- Task: press a 25.4 mm handlebar into the clamp half in front of it, and come off by hand once its one screw is out.
- Origin: the bar's axis.
- The front half has a hook above the bar. Its pocket runs from the axis plane to a lip 6.5 mm behind; the lip's tip is 15.5 mm up and the roof 19.5 mm up. The lip's front face leans back 8 degrees. Behind the tip, the hook's underside slopes up, 1 in 3.
- The front half's lower lug has its rear face 2 mm ahead and an M5 thread, 7 mm long, 19.5 mm below.
- Screw: M5 × 12, head 8.5 mm across and 5 mm high, pulling 2 kN. At least 6 mm of thread must engage.
- The hook's reaction is 2.2 kN.
- Both halves are 16 mm wide.
- The lugs must not meet on the bar.
- Wet, salty, shaken; 100,000 a year.

To come off without a hinge pin, the jaw has a tongue that slides sideways into the hook. Tongue, toothed half bore and lug share one outline, so the jaw is a 6061-T6 extrusion cut to 16 mm.

It is shaped for the shut position, with its bore centred 1.2 mm ahead of the bar's axis. On the bar it therefore sits 1.2 mm back: the tongue meets the lip, and the lugs stay 1.2 mm apart.

The tongue overlaps the lip by 2.8 mm. After rounding, 1.7 mm bears, so 2.2 kN over 1.7 × 16 mm is 81 MPa. Its rear face is undercut 8 degrees to match the lip. The root has a 1.5 mm radius and is the jaw's most stressed place.

The lug is 8 mm thick. A 3.5 mm deep counterbore leaves 4.5 mm under the screw's head, so 12 − 4.5 − 1.2 = 6.3 mm of thread engages. The 5.5 mm hole gives the screw play.

CAD program (FreeCAD, mm):

```python
"""Clamp jaw."""

import FreeCAD as App
import Part
from FreeCAD import Vector
from math import acos, atan2, cos, hypot, pi, radians, sin, tan

screw_clear = 5.5
bar_d = 25.4
clamp_w, edge_r, root_r = 16, 0.4, 1.5
teeth, tooth_h = 52, 0.5
squeeze = 1.2  # play in the hook, and what the shut bore lacks: on the bar the jaw stands square, this far off the lug
split_x, hook_z, hook_w, hook_depth = 0, 19.5, 6.5, 4
hook_rake = 8
roof_play = 1.2
neck_z, shoulder_x, shoulder_z = 14, -13.5, 16
jaw_r, jaw_blend = 17, 7
lug_x, lug_z, lug_r, lug_tip_r = 2, -26.5, 2.5, 1
jaw_lug_t = 8
pinch_z = -19.5
seat_d, seat_depth = 9.5, 3.5  # counterbore for the pinch screw's head
back_x = lug_x - jaw_lug_t
lip_z, tongue_z = hook_z - hook_depth, hook_z - roof_play


def lip_x(z):
    """The undercut face of the hook's lip, at height z."""
    return split_x - hook_w - (z - lip_z) * tan(radians(hook_rake))


def extrude_profile(edges):
    """Solid across the clamp's width, from a closed profile on its front face."""
    return Part.Face(Part.Wire(edges)).extrude(Vector(0, clamp_w, 0))


def toothed_bore(centre_x):
    """Teeth along the bar, with their tips on the bar's diameter."""
    tips_and_roots = []
    for i in range(2 * teeth):
        r, a = bar_d / 2 + tooth_h * (i % 2), i * pi / teeth
        tips_and_roots.append(Vector(centre_x + r * cos(a), -clamp_w / 2, r * sin(a)))
    return extrude_profile(Part.makePolygon(tips_and_roots + tips_and_roots[:1]).Edges)


def jaw_body():
    """Half ring with the tongue on top and the lug below."""
    reach = shoulder_x - squeeze
    touch = atan2(shoulder_z, reach) + acos(jaw_r / hypot(reach, shoulder_z))
    ring_end = 2 * pi - acos((back_x - squeeze) / jaw_r)
    ring = [
        (squeeze + jaw_r * cos(a), jaw_r * sin(a))
        for a in (touch, (touch + ring_end) / 2, ring_end)
    ]
    tongue = [(split_x, tongue_z), *((lip_x(z) + squeeze, z) for z in (tongue_z, neck_z)), (shoulder_x, shoulder_z)]
    outline = [
        ring[2],
        (back_x, lug_z),
        (lug_x, lug_z),
        (lug_x, 0),
        (split_x, 0),
        *tongue,
        ring[0],
    ]
    arc = Part.Arc(*(Vector(x, -clamp_w / 2, z) for x, z in ring)).toShape()
    lines = Part.makePolygon([Vector(x, -clamp_w / 2, z) for x, z in outline])
    body = extrude_profile([arc] + lines.Edges)
    rounds = [
        (ring[2], jaw_blend),
        ((back_x, lug_z), lug_r),
        ((lug_x, lug_z), lug_tip_r),
        *((p, root_r) for p in tongue[::2]),
        *((p, edge_r) for p in tongue[1::2]),
    ]
    for (x, z), r in rounds:
        corner = Vector(x, 0, z)
        edge = min(body.Edges, key=lambda e: e.CenterOfMass.distanceToPoint(corner))
        body = body.makeFillet(r, [edge])
    return body.cut(toothed_bore(squeeze))


# The seat is open towards the back, so the screw's head clears the blend
seat_floor = Vector(back_x + seat_depth, 0, pinch_z)
seat = Part.makeCylinder(seat_d / 2, jaw_r, seat_floor, Vector(-1, 0, 0))
screw_hole = Part.makeCylinder(screw_clear / 2, jaw_lug_t, seat_floor, Vector(1, 0, 0))

result = jaw_body().cut(seat).cut(screw_hole)
Part.show(result)
```
